Design the front end of the air-filled drive pot on a rotating wafer stage. It holds the main shaft's bearings and seal, and parts the pot's air from high vacuum.

All depths run back from its front face, which looks into the vacuum:
- shaft seal cartridge, 89.95 mm outside, a slip fit sealed by its own O-rings: 0 to 24 mm
- two 50 x 80 x 16 mm ball bearings: 24 to 40 and 64 to 80 mm. Their inner rings, 59.6 mm across, and a spacer between them turn freely.
- pot tube, 254 mm outside and 246 mm inside: starts at 20 mm, joined vacuum-tight

A fixed sun gear sits on the front face with six vented M6 screws on a 160 mm circle and passes on up to 43 N m. Behind, five M6 studs carry motor and leak probe, at x ±55, y ±75 mm and at x 0, y -112 mm.

About 80 kg turns on the shaft, centred 62 mm in front of the face. The shaft may lie level. Ten a year.

One piece holds seal and bearings, so they share an axis. It is turned from thick-walled 304L bar, which suits vacuum and welds to the pot tube.

- **Bearing loads:** the weight hangs 94 mm ahead of the front bearing's middle, and the bearings stand 40 mm apart. The weight alone loads the front one with 785 N x 134 / 40 = 2.6 kN and the rear one with 785 x 94 / 40 = 1.8 kN.
- **Collar:** 100 mm across, it leaves 10 mm of wall round the 80 mm seats and carries them 60 mm back from the disc.
- **Shoulder:** between the seats the bore narrows to 72 mm. That gives each outer ring a 4 mm step and clears the inner rings.
- **Seats:** 0.02 mm under the rings' size for a press fit, with 1 mm lead-in chamfers. The seal's bore, 89.98 mm, leaves its cartridge 0.03 mm of play.
- **Disc:** 20 mm thick. The threads are blind, 14 mm deep in front and 13 mm behind, so at least 6 mm of metal stays under each and none leaks into the vacuum. The front screws are vented, so they trap no air.

The model, in FreeCAD:

```python
"""Pot head. z runs along the shaft toward the vacuum; the front face lies at z = -122."""

import math
import FreeCAD as App
import Part
from FreeCAD import Vector


def polar(r, angle):
    return r * math.cos(math.radians(angle)), r * math.sin(math.radians(angle))


def circle_of(d, n, start=0):
    return [polar(d / 2, start + 360 * k / n) for k in range(n)]


def corners(w, h):
    return [(i * w / 2, j * h / 2) for i in SIDES for j in SIDES]


SIDES = (-1, 1)
BEARINGS = {  # bore, outside, width, over the inner ring
    "6010": (50, 80, 16, 59.6),
}
TIGHT = 0.02  # taken off the nominal bores: the outer rings press in, the seal still slides in
LEAD_IN = 1  # chamfer where a bearing or the seal is pushed in, and round the collar's end
POT_D = 254
POT_ZS = (-315, -142)
HEAD_Z = -122
SUN_PCD = 160
MAIN_BEARING_ZS = (-162, -202)
LEAK_SENSOR_AT = (0, -112)
MAIN_SEAL = (90, 60, 24)  # nominal outside, bore, length; the shaft's collar in it is the shoulder of the front bearing
MOTOR_PILLARS = corners(110, 150)


def turned(points, fillet):
    """A half section of (radius, z) revolved about z, closed by a fillet from its last point to its first."""
    line = Part.makePolygon([Vector(r, 0, z) for r, z in points])
    (r1, z1), (r2, z2) = points[-1], points[0]
    arc = Part.Arc(Vector(r1, 0, z1), Vector(r1 - fillet * math.sqrt(0.5), 0, z2 + fillet * math.sqrt(0.5)), Vector(r2, 0, z2))
    face = Part.Face(Part.Wire(line.Edges + [arc.toShape()]))
    return face.revolve(Vector(0, 0, 0), Vector(0, 0, 1), 360)


def drills(d, a, b, at):
    return [Part.makeCylinder(d / 2, b - a, Vector(u, v, a)) for u, v in at]


a, end = MAIN_BEARING_ZS
b, seat = end + BEARINGS["6010"][2], (BEARINGS["6010"][1] - TIGHT) / 2
seal, seal_end = (MAIN_SEAL[0] - TIGHT) / 2, HEAD_Z - MAIN_SEAL[2]
fillet = 3

body = turned([
    (50, POT_ZS[1] - fillet),
    (50, end + LEAD_IN), (50 - LEAD_IN, end),
    (seat + LEAD_IN, end), (seat, end + LEAD_IN),
    (seat, b), (36, b), (36, a), (seat, a),
    (seat, seal_end - LEAD_IN), (seat + LEAD_IN, seal_end),
    (seal, seal_end),
    (seal, HEAD_Z - LEAD_IN), (seal + LEAD_IN, HEAD_Z),
    (POT_D / 2, HEAD_Z), (POT_D / 2, POT_ZS[1]),
    (50 + fillet, POT_ZS[1]),
], fillet)

holes = drills(6, HEAD_Z - 14, HEAD_Z, circle_of(SUN_PCD, 6, 30))
holes += drills(6, POT_ZS[1], POT_ZS[1] + 13, [*MOTOR_PILLARS, LEAK_SENSOR_AT])

result = body.cut(holes)
Part.show(result)
```
